A mobile robot charges through two copper pads under its base, and this part carries them, insulated, below a 4 mm steel chassis plate. Taking the middle between the pads as datum, the pads (46 x 30 x 4, long side along x) are centred at y = ±22, and their undersides must lie 29 below the plate. Each pad is held by two M4 studs at x = ±12, which run up through 8 mm brass posts, 25.3 long under their heads, into an opening in the plate, 44 x 66. The plate has M4 threads at y = ±50. The pads carry 10 A at up to 29.2 V, and sprung dock contacts press them upward at every docking. 40 are needed a year.

The block has to insulate, stay stiff beside warm contacts and fill the 25 mm between plate and pads. Phenolic laminate does this and does not creep under screws as a thermoplastic would. It comes as strip, whose thickness varies by more than the 0.3 that the posts have to spare. So thicker strip is milled to 25 +0/-0.2, sawn to 50 x 120 and drilled in a jig, with no tooling.

The 50 width backs the whole 46 pad. The 120 length takes the two mounting screws at y = ±50, clear of the pads, which end at 37. Their holes are 4.5, for M4 screws from below.

The four post holes are 8.2, which leaves 0.1 all round for adhesive. The posts run right through and are at least 0.3 longer than the block is thick, so the studs can clamp metal only and the current joints do not depend on the laminate. Between the pads 14 mm of bare laminate remain, ample for 29 V even with dust on it.

The model, in build123d:

```python
"""Contact block."""

from build123d import *

CONTACT_BLOCK = (50, 120, 25)
CONTACT_Y = 22
CONTACT_STUDS = 24
CONTACT_SCREWS = 100
TERMINAL_HOLE = 8.2
CLEAR = {3: 3.4, 4: 4.5, 5: 5.5, 6: 6.6, 8: 9}
HIGH = (Align.CENTER, Align.CENTER, Align.MAX)


def grid(dx, dy):
    """The corners of a centred rectangle."""
    return [(sx * dx / 2, sy * dy / 2) for sx in (-1, 1) for sy in (-1, 1)]


STUDS = grid(CONTACT_STUDS, 2 * CONTACT_Y)

with BuildPart() as block:
    Box(*CONTACT_BLOCK, align=HIGH)
    with Locations(*STUDS):
        Hole(TERMINAL_HOLE / 2)
    with GridLocations(1, CONTACT_SCREWS, 1, 2):
        Hole(CLEAR[4] / 2)

result = block.part
```
